A press ram, 59.96 mm in diameter over its chrome, slides 200 mm at up to 125 mm/s and must be kept square by one guide, although its tool may be 300 mm below the guide's lower end. The guide sits in a 70 mm bore, 107 mm deep from its open lower end, of which 84 mm lie in an iron nose with a wall of about 5 mm and the last 23 mm in the nose's thick flange; a wiper takes the lowest 7 mm, and a grease hole enters from one side 102 mm above the mouth. The press force passes through the ram and not the guide, grease comes every 500 hours, and 50 guides are needed a year.

With the tool so far below, length is what keeps the ram square, so the bush takes all 100 mm that the wiper leaves. CuSn12 bronze runs well on chrome with little grease. It is turned from cast tube, both diameters in one chucking so that they share an axis.

The outside is 70.06 mm, a light press fit for a thin iron wall, with a 2 mm taper at the top to lead it in. Pressing closes the bore by about 0.03 mm in the nose and 0.04 to 0.05 mm in the stiffer flange, so it is turned to 60.04 mm. It ends at about 60.01 mm in the nose and 59.99 to 60.00 mm in the flange, and leaves the ram 0.03 to 0.05 mm of play.

Grease arrives at one side, 95 mm above the bush's lower end. An outer groove there leads it round to two 3 mm holes, which open into an inner groove. Two more inner grooves, 30 and 60 mm lower, store what the ram carries down. All three are 4 mm wide and about 1 mm deep.

CAD program (build123d, mm):

```python
"""Ram bush; z = 0 is its lower end, 7 mm above the nose's mouth."""

import math
from build123d import *

UP = (0, 0, 1)
RIGHT = (1, 0, 0)
LEAD_IN = 1
EDGE = 0.5
NOSE_L = 84
BUSH_D, BUSH_L, BUSH_PRESS, WIPER_H = 70, 100, 0.06, 7
BUSH_CLOSE = 0.04
PRESS_LEAD = 2  # length of both tapers at the top: the outer leads the bush into the nose, the inner leads the ram into the bush
GREASE_H = 18
GREASE_HOLE = 3
GREASE_GROOVES, GREASE_GROOVE_PITCH, GREASE_GROOVE_W, GREASE_GROOVE_DEEP, FEED_GROOVE_D = 3, 30, 4, 1, 67
RAM_D = 60


def polar(r, angle, z=0):
    return (r * math.cos(math.radians(angle)), r * math.sin(math.radians(angle)), z)


def seat(point, normal):
    """A place on a face: z along the normal, and y upward if the face is upright."""
    across = Vector(UP).cross(Vector(normal)) if abs(normal[2]) < 1 else Vector(RIGHT)
    return Plane(origin=point, x_dir=across, z_dir=normal).location


def seats(points, normal=UP, on=(Location(),)):
    return [base * seat(p, normal) for base in on for p in points]


def drill(points, normal, d, depth):
    """Holes into the face that has this normal."""
    with Locations(*seats(points, normal)):
        Cylinder(d / 2, depth, align=(Align.CENTER, Align.CENTER, Align.MAX), mode=Mode.SUBTRACT)


def outline(points):
    """A polygon; a third number rounds that corner."""
    with BuildSketch() as sketch:
        area = sum(a[0] * b[1] - b[0] * a[1] for a, b in zip(points, [*points[1:], points[0]]))
        Polygon(*[p[:2] for p in (points if area > 0 else points[::-1])], align=None)
        for p in points:
            if len(p) > 2:
                fillet(sketch.vertices().sort_by_distance((p[0], p[1], 0))[0], p[2])
    return sketch.sketch


def turn(profile, mode=Mode.ADD, x=0):
    """Revolves (diameter, z) points about the upright through x."""
    section = outline([(x + p[0] / 2, *p[1:]) for p in profile])
    revolve(Plane.XZ * section, Axis((x, 0, 0), UP), mode=mode)


def bore(profile):
    """Cuts (diameter, z) points, and all that lies between them and the axis."""
    turn([(0, profile[0][1]), *profile, (0, profile[-1][1])], Mode.SUBTRACT)


def spigot(profile):
    turn([(0, profile[0][1]), *profile, (0, profile[-1][1])])


BUSH_FEED_Z = GREASE_H + NOSE_L - WIPER_H
BUSH_OUTSIDE = [(BUSH_D - 2 * EDGE, BUSH_L), (BUSH_D + BUSH_PRESS, BUSH_L - PRESS_LEAD), (BUSH_D + BUSH_PRESS, 0)]
BUSH_BORE = [(RAM_D + 2 * LEAD_IN, BUSH_L), *((RAM_D + BUSH_CLOSE, z) for z in (BUSH_L - PRESS_LEAD, 0))]
BUSH_GROOVES = [BUSH_FEED_Z - k * GREASE_GROOVE_PITCH for k in range(GREASE_GROOVES)]
BUSH_FEEDS = (90, 270)


def groove(inner, outer, z, width):
    turn([(inner, z - width / 2), (outer, z - width / 2), (outer, z + width / 2), (inner, z + width / 2)], Mode.SUBTRACT)


with BuildPart() as part:
    spigot(BUSH_OUTSIDE)
    bore(BUSH_BORE)
    for z in BUSH_GROOVES:
        groove(0, RAM_D + 2 * GREASE_GROOVE_DEEP, z, GREASE_GROOVE_W)
    groove(FEED_GROOVE_D, BUSH_D + 1, BUSH_FEED_Z, GREASE_GROOVE_W)
    for angle in BUSH_FEEDS:
        drill([polar(BUSH_D / 2, angle, BUSH_FEED_Z)], polar(1, angle), GREASE_HOLE, BUSH_D / 2)

result = part.part
```
